- Outside pull handle of a glass shower door, upright, 20,000 a year.
- Held at two points 205 mm apart. At each, a brass insert screws into the handle: M12 x 1, 12 mm long, with a flange 17.4 mm across that the handle seats on.
- Datum: the flange's seating face, 3.1 mm off the glass.
- Finger room: at least 25 mm between the glass and whatever the fingers pull on.
- Load: up to 35 N of pull in daily use, and 200 N downward when someone leans on it.
- Wet hands, soap, household cleaners. No sharp edges, front or back.
- It should feel solid and match bright chrome fittings.

Zinc die casting gives bar and posts in one solid-feeling piece that polishes and chrome plates well. The posts are 28.5 mm long. With the dished back, that leaves about 32 mm of finger room at the rims and 35 mm at the middle.

Leaning on the bar tips it about the glass. The bar's face is 40.6 mm out, so 200 x 40.6 / 205 = 40 N pulls on the upper post, which an M12 thread carries easily.

A full 18 mm post would cast porous, so both are cored to 10.6 mm, then drilled and tapped 13.6 mm deep for the inserts, which leaves 2.7 mm walls at their ends. The posts taper from 18 mm to 17.4 mm, which gives draft and matches the flange. The die parts at the middle of the bar. The back is dished between round rims, leaving 5.5 mm of metal at the middle of the dish.

The model, in OpenSCAD:

```openscad
// Handle bar.

$fn = 96;

HANDLE_PITCH = 205;
POST_YS = [-HANDLE_PITCH / 2, HANDLE_PITCH / 2];
POST_D = 18;
POST_L = 28.5;
BAR_T = 9;
BAR_R = 3;
// the bar's back, where the fingers pull, is a shallow dish between round rims
BACK_T = 5.5;
BACK_R = 1.5;
// a full post would cast porous
POST_CORE = 10.6;
POST_TAP = 13.6;
POST_DRILL = 15.2;
FLANGE_D = 17.4;
INSERT_D = 12;
INSERT_PITCH = 1;

eps = 0.01;
middle = POST_L + BAR_T / 2;
half = POST_D / 2;

module at_posts() {
    for (y = POST_YS) translate([0, y, 0]) children();
}

// A blind hole from z = 0 upward, ending in the drill's point.
module drilled(d, depth, point = 118) {
    tip = d / 2 / tan(point / 2);
    rotate_extrude()
        polygon([[0, 0], [d / 2, 0], [d / 2, depth], [0, depth + tip]]);
}

// A round boss with drafted sides and a filleted top; its foot reaches eps below z = 0.
module drafted(r, h, taper, fillet, steps = 24) {
    cx = r - (h - fillet) * tan(taper) - fillet / cos(taper);
    rotate_extrude()
        polygon(concat(
            [[0, -eps], [r - eps, -eps], [r, 0]],
            [for (i = [0 : steps])
                let (a = taper + (90 - taper) * i / steps)
                [cx + fillet * cos(a), h - fillet + fillet * sin(a)]],
            [[0, h]]
        ));
}

module back_profile() {
    rim_x = half - 0.2;
    rim_z = POST_L - 2;
    dish_z = POST_L + BAR_T - BACK_T;
    rise = dish_z - rim_z;
    dish_r = (rim_x * rim_x + rise * rise) / (2 * rise);

    intersection() {
        // the sides run on above the middle, so that only the rims are rounded
        offset(r = BACK_R) offset(delta = -BACK_R)
            difference() {
                polygon([
                    [-rim_x, rim_z],
                    [rim_x, rim_z],
                    [half + 0.2, 2 * middle - rim_z],
                    [-half - 0.2, 2 * middle - rim_z]
                ]);
                translate([0, dish_z - dish_r]) circle(r = dish_r);
            }
        translate([-POST_D, 0]) square([2 * POST_D, middle]);
    }
}

// z = 0 is the end of the posts; the die parts at the middle of the bar.
module handle_casting() {
    difference() {
        union() {
            // bar
            translate([0, 0, middle])
                hull() at_posts() drafted(half, BAR_T / 2, 2, BAR_R);
            // back
            rotate([90, 0, 0])
                linear_extrude(height = HANDLE_PITCH, center = true)
                    back_profile();
            // draft on the posts
            at_posts() cylinder(h = middle, r1 = FLANGE_D / 2, r2 = half);
        }
        // cores
        at_posts() drafted(POST_CORE / 2, POST_L + BAR_T - BAR_R, 1, 1.5);
    }
}

module handle() {
    difference() {
        handle_casting();
        at_posts() {
            translate([0, 0, -eps]) cylinder(h = POST_TAP + eps, d = INSERT_D);
            drilled(INSERT_D - INSERT_PITCH, POST_DRILL);
        }
    }
}

handle();
```
